Needed: the piece that fixes an electric gripper to a robot's tool face, 1,000 a year. Datum: the tool face, z = 0, positive toward the gripper; angles from one tool bolt.

- Robot side, ISO 9409-1-50-4-M6: four M6 threads on Ø50 mm, 8.5 deep; a Ø6 H7 pin hole on the same circle at 315°, 6.5 deep; a centring recess Ø31.5 H7, 6.5 deep.
- Gripper side: a tubular body, bore Ø61, outside Ø66, starting at z = 4. It has radial M3 screw holes at z = 12, at 45°, 135°, 235° and 315°; the one at 235° also holds a rubber cover.
- Screw heads on a circuit board inside the body begin at z = 19.
- The gripper comes off as a unit and must return to the same angle.
- Load: a wrist stop of up to 32 Nm.
- Indoors, handled often.

The tool bolts lie inside the gripper's Ø61 bore, so they must be tightened before the body goes on. That calls for a separate disc, bolted first, with the body slid over it and screwed from the side.

I turn it from 6061 and anodise it. A pilot of Ø31.45, 3 mm high, centres it in the recess, and a pressed Ø6 dowel fixes its angle. A Ø66 rim, 4 mm thick, is the body's stop, and a Ø60.95 spigot guides the body up to z = 16.5, clear of the board's screws.

Four milled bays, 11 mm wide, sink the M6 heads and leave a 5 mm floor. An M6 × 12 screw then has 7 mm of thread in the robot.

Four M3 threads, 7.5 mm deep, take the side screws. If only the three that bear on metal carry the 32 Nm, each takes 32,000 / (30.5 × 3) = 350 N.

The model, in CadQuery:

```python
"""Gripper adapter. Heights are the brief's; the tool bolt from which it counts angles lies at -97.5 degrees here."""

import cadquery as cq

FIT = 0.05
LEAD_IN = 0.4
PITCH = {2: 0.4, 2.5: 0.45, 3: 0.5, 4: 0.7, 5: 0.8, 6: 1, 8: 1.25}
CLEAR = {2: 2.4, 2.5: 2.9, 3: 3.4, 4: 4.5, 5: 5.5, 6: 6.6, 8: 9}
TOOL_RECESS = 31.5
TOOL_PCD = 50
TOOL_TURN = 22.5  # turn of the hole pattern in the robot's tool face
GRIP_TURN = -30
GRIP_TOP_D = 66
ADAPTER_T = 4
ADAPTER_D = 61
ADAPTER_END = 16.5
BODY_SCREW_Z = 12


def spaced(count, start=0):
    return [start + k * 360 / count for k in range(count)]


TOOL_BOLTS, TOOL_PIN = spaced(4, TOOL_TURN + 45), TOOL_TURN + 90
ADAPTER_BOLTS, ADAPTER_PIN = [GRIP_TURN - a for a in TOOL_BOLTS], GRIP_TURN - TOOL_PIN
*BODY_SCREWS, PORT_SCREW = (ADAPTER_BOLTS[0] + a for a in (135, 315, 405, 235))
BOLT_Z, BOLT_BAY = 5, 11


def adapter_profile():
    """The half section, as (radius, z) points."""
    pilot, spigot, top = (TOOL_RECESS - FIT) / 2, (ADAPTER_D - FIT) / 2, GRIP_TOP_D / 2
    return [
        (12.5, -3),
        (pilot - LEAD_IN, -3),
        (pilot, -3 + LEAD_IN),
        (pilot, 0),
        (top - LEAD_IN, 0),
        (top, LEAD_IN),
        (top, ADAPTER_T),
        (spigot, ADAPTER_T),
        (spigot, ADAPTER_END - LEAD_IN),
        (spigot - LEAD_IN, ADAPTER_END),
        (12.5, ADAPTER_END),
    ]


adapter = cq.Workplane("XZ").polyline(adapter_profile()).close().revolve(360, (0, 0, 0), (0, 1, 0))

# bays for the bolt heads
bays = (
    cq.Workplane("XY", origin=(0, 0, BOLT_Z))
    .polarArray((TOOL_PCD + 10) / 2, ADAPTER_BOLTS[0], 360, 4)
    .slot2D(10 + BOLT_BAY, BOLT_BAY)
    .extrude(ADAPTER_END)
)

# tool bolts
bolt_holes = (
    cq.Workplane("XY")
    .polarArray(TOOL_PCD / 2, ADAPTER_BOLTS[0], 360, 4)
    .circle(CLEAR[6] / 2)
    .extrude(BOLT_Z)
)

# tool pin: reamed 6, drilled 5.8
pin_hole = (
    cq.Workplane("XY", origin=(TOOL_PCD / 2, 0, 0))
    .circle(6 / 2)
    .extrude(5.5)
    .faces(">Z")
    .workplane()
    .circle(5.8 / 2)
    .extrude(0.6)
    .rotate((0, 0, 0), (0, 0, 1), ADAPTER_PIN)
)

adapter = adapter.cut(bays).cut(bolt_holes).cut(pin_hole)

# body screws: M3, with the tapping drill two pitches deeper than the thread
screw_hole = (
    cq.Workplane("YZ", origin=(ADAPTER_D / 2 - 7.5, 0, BODY_SCREW_Z))
    .circle(3 / 2)
    .extrude(7.5 + 0.2)
    .faces("<X")
    .workplane()
    .circle((3 - PITCH[3]) / 2)
    .extrude(2 * PITCH[3])
)
for angle in [*BODY_SCREWS, PORT_SCREW]:
    adapter = adapter.cut(screw_hole.rotate((0, 0, 0), (0, 0, 1), angle))

result = adapter
```
